At a die's last station an upper steel comes down and trims one end of a half shell of 2 mm stainless. Please design the lower cutting steel; one is needed a year.

x runs along the shell's axis, and heights are from that axis. The cut is at x = 198 mm. Inside, the shell's radius is 86 mm up to x = 170 and 84 mm from x = 178. A boss 100 mm high and 86 mm wide ends on its crown: its top edge lies at x = 182, and its sides lean 18° from upright. The shell's long edges lie at +5 mm.

A riser offers a ledge at -60 mm, reaching out to x = 194, and an upright face at x = 172. That face ends 23 to 42 mm below the axis, because a lifting finger passes above it, 4 mm behind x = 172.

The cut takes up to 200 kN downward (257 mm x 2 mm x 390 N/mm²). Scrap must fall freely beyond it. The edge will be reground and must return to x = 198.

A cutting edge in stainless needs hard, wear-resistant steel, so this is D2, milled on five axes, hardened and ground.

The upper part is a 26 mm slice of the shell's inside form, boss end included. It supports the sheet right up to the cut. Below the axis it becomes a foot 188 mm wide and 60 mm high. The ledge carries 22 mm of the thickness, so 200 kN averages 48 MPa (200,000 / (22 x 188)). The other 4 mm overhang to let scrap drop past, so the screws must resist tipping.

Three M12 screws and two 10 mm dowels pass through the foot 44 mm below the axis. There the riser still backs the steel, and no hole breaks the cutting edge. The screw heads lie 3 mm under the face, which leaves stock for regrinding; shims behind the steel bring the edge back to x = 198. But they move the whole form outward too: if it matched the shell when new, after 3 mm of regrinding the boss end would press 2.9 mm into the sheet (3 x cos 18°). So the boss end and the step from 86 to 84 mm radius are set back 3 mm toward the riser. On the new steel the boss end stands 2.9 mm clear of the sheet, and regrinding closes that gap; the 84 mm band supports the sheet at the cut throughout.

A 3 mm radius joins form and foot, and stays below the shell's edges at 5 mm.

The model, in build123d:

```python
"""Tail steel."""

from math import copysign, radians, tan
from build123d import *

# Screws: pitch, clearance hole, counterbore, head, key
METRIC = {
    5: (0.8, 5.5, 10, 8.5, 4), 6: (1, 6.6, 11, 10, 5), 8: (1.25, 9, 15, 13, 6),
    10: (1.5, 11, 18, 16, 8), 12: (1.75, 13.5, 20, 18, 10), 16: (2, 17.5, 26, 24, 14),
    20: (2.5, 22, 33, 30, 17), 30: (3.5, 33, 48, 45, 22),
}
ROOT_R = 0.5  # inside corners and grinding reliefs of hardened pieces
SIDES = (1, -1)


def both(points):
    """The points and their mirror images across the centre line."""
    return [(side * x, y) for side in SIDES for x, y in points]


def span(x0, x1, y0, y1):
    return [(x0, y0), (x1, y0), (x1, y1), (x0, y1)]


RISER_H = 100
RISER_FOOT_H = 40
SHELL_R, SHELL_LEFT, SHELL_RIGHT = 90, -170, 205
# The shell's bands: from, to, radius
LIP, NECK, BARREL = (SHELL_LEFT, -161, 86), (-154, -145, 83), (-133, 31, SHELL_R)
WAIST, COLLAR, TAIL = (43, 72, 84), (80, 170, 86), (178, SHELL_RIGHT, 84)
SHELL = [(x, radius) for *ends, radius in (LIP, NECK, BARREL, WAIST, COLLAR, TAIL) for x in ends]
BOSS_X, BOSS, BOSS_R, BOSS_TOP, BOSS_DEPTH, FORM_DRAFT = 125, (114, 86), 20, 100, 42, 18
STEP_FILLET, END_FILLET, BOSS_FILLET, DETAIL_ROOT, DETAIL_RIM = 10, 6, 6, 3, 2
SADDLE = [(84, BOSS_TOP), (94, 87), (148, 87), (158, BOSS_TOP)]  # x, z
OVAL, OVAL_X, OVAL_TOP = (36, 72), 121, 94
CROWN_PAD_X, CROWN_PAD, CROWN_PAD_TOP, CROWN_PAD_R, CROWN_PAD_DEPTH = -34, (54, 58), 95, 8, 14
TRIM_RIGHT = 198
END_STEEL_T = 26
END_STEEL_HALF = 94
REGRIND = 3  # stock on the cutting face; the form is set back by as much, since shims bring it out again
CUTOFF_LEFT = SHELL_LEFT + END_STEEL_T
CUTOFF_RIGHT = TRIM_RIGHT - END_STEEL_T
END_STEEL_FOOT = RISER_H - RISER_FOOT_H
END_STEELS = {"Tail steel": (CUTOFF_RIGHT, TRIM_RIGHT), "Flange steel": (CUTOFF_LEFT, SHELL_LEFT)}  # x of back and cutting face
# Screw size and length, metal under the head, screw places; dowel size and places
END_STEEL_FIX = (12, 30, 11, [(y, -44) for y in (-55, 0, 55)], 10, both([(28, -44)]))


def spots(places, points):
    return [at * Pos(x, y) for at in places for x, y in points]


def wall(origin, normal):
    """A place on an upright face: z out of it, y up."""
    return Plane(origin, x_dir=Vector(0, 0, 1).cross(Vector(normal)), z_dir=normal).location


END_STEEL_PLACES = {name: wall((back, 0, 0), (copysign(1, back), 0, 0)) for name, (back, _) in END_STEELS.items()}


def screw_holes(fix, top, places=(Location(),), dowels=True, root=0):
    """Counterbored screw holes and reamed dowel holes through a piece of that height."""
    size, _, seat, screws, dowel, dowel_places = fix
    _, clear, bore, *_ = METRIC[size]
    tops = [at * Pos(0, 0, top) for at in places]
    bores(spots(tops, screws), clear, top)
    if top > seat:
        bores(spots(tops, screws), bore, top - seat, root)
    if dowels:
        bores(spots(tops, dowel_places), dowel, top)


def hollow(floor, depth, root):
    """The room over a pocket's floor, with a radius where floor and wall meet."""
    with BuildPart() as room:
        raise_up(floor, depth)
        if root:
            fillet(room.edges().group_by(Axis.Z)[0], root)
    return room.part


def sink(places, shape, depth, root=0):
    """A pocket of that shape under each place."""
    room = Pos(0, 0, -depth) * hollow(shape, depth, root)
    with Locations(*places):
        add(room, mode=Mode.SUBTRACT)


def bores(places, d, depth, root=0):
    if places:
        sink(places, openings([(0, 0, d, d)], 0), depth, root)


def outline(points, radius=0):
    with BuildSketch() as shape:
        with BuildLine():
            Polyline(*points, close=True)
        make_face()
        if radius:
            fillet(shape.vertices(), radius)
    return shape.sketch


def openings(rows, radius):
    """Rounded openings (x, y, width, length); one as long as it is wide is round."""
    with BuildSketch() as shape:
        for x, y, w, l in rows:
            with Locations((x, y)):
                Circle(w / 2) if w == l else RectangleRounded(w, l, radius)
    return shape.sketch


def raise_up(sketch, height, z=0, mode=Mode.ADD):
    extrude(Pos(0, 0, z) * sketch, height, dir=(0, 0, 1), mode=mode)


def mound(x, size, radius, top, depth, rim, saddle=None):
    """A drafted pad whose top has that size, with a rounded rim."""
    grow = depth * tan(radians(FORM_DRAFT))
    with BuildPart() as p:
        with BuildSketch(Plane.XY.offset(top - depth)):
            with Locations((x, 0)):
                RectangleRounded(size[0] + 2 * grow, size[1] + 2 * grow, radius + grow)
        extrude(amount=depth + bool(saddle), taper=FORM_DRAFT)
        if saddle:
            with BuildSketch(Plane.XZ) as dip:
                add(outline([(x - size[0], top + depth), (x - size[0], top), *saddle, (x + size[0], top), (x + size[0], top + depth)]))
                fillet([v for v in dip.vertices() if abs(v.X - x) < size[0] - 1], STEP_FILLET)
            extrude(amount=size[1], both=True, mode=Mode.SUBTRACT)
        crest = Shell([f for f in p.faces() if f.normal_at().Z > 0.5])
        fillet([e for e in crest.edges() if sum(e in f.edges() for f in crest.faces()) == 1], rim)
    return p.part


def shell_form(details, ends):
    """The inside of the half shell between two planes, about an axis along x. Only a whole form has rounded ends."""
    (left, right), floor = sorted(ends), SADDLE[1][1]
    with BuildPart() as p:
        with BuildSketch() as profile:
            add(outline([(SHELL_LEFT, 0), *SHELL, (SHELL_RIGHT, 0)]))
            fillet([v for v in profile.vertices() if SHELL_LEFT < v.X < SHELL_RIGHT], STEP_FILLET)
            if (left, right) == (SHELL_LEFT, SHELL_RIGHT):
                fillet([v for v in profile.vertices() if v.Y > 1 and not SHELL_LEFT + 1 < v.X < SHELL_RIGHT - 1], END_FILLET)
        revolve(axis=Axis.X, revolution_arc=180)
        add(mound(BOSS_X, BOSS, BOSS_R, BOSS_TOP, BOSS_DEPTH, BOSS_FILLET, SADDLE))
        fillet(p.edges(Select.NEW), STEP_FILLET)
        if "oval" in details:
            add(mound(OVAL_X, OVAL, OVAL[0] / 2 - 2, OVAL_TOP, OVAL_TOP - floor + 1, DETAIL_RIM))
            fillet(p.edges(Select.NEW), DETAIL_ROOT)
        if "pad" in details:
            add(mound(CROWN_PAD_X, CROWN_PAD, CROWN_PAD_R, CROWN_PAD_TOP, CROWN_PAD_DEPTH, DETAIL_RIM))
            fillet(p.edges(Select.NEW), DETAIL_ROOT)
        if left > SHELL_LEFT:
            split(bisect_by=Plane.YZ.offset(left))
        if right < SHELL_RIGHT:
            split(bisect_by=Plane.YZ.offset(right), keep=Keep.BOTTOM)
    return p.part


name = "Tail steel"

x0, x1 = sorted(END_STEELS[name])
with BuildPart() as p:
    add(Pos(-REGRIND, 0, 0) * shell_form((), (x0 + REGRIND, x1 + REGRIND)))
    raise_up(outline(span(x0, x1, -END_STEEL_HALF, END_STEEL_HALF)), END_STEEL_FOOT, -END_STEEL_FOOT)
    roots = p.edges().filter_by_position(Axis.Z, -0.1, 0.1).filter_by_position(Axis.X, x0 + 0.1, x1 - 0.1)
    fillet(roots.filter_by_position(Axis.Y, -SHELL_R, SHELL_R), DETAIL_ROOT)
    screw_holes(END_STEEL_FIX, END_STEEL_T, [END_STEEL_PLACES[name]], root=ROOT_R)

result = p.part
```
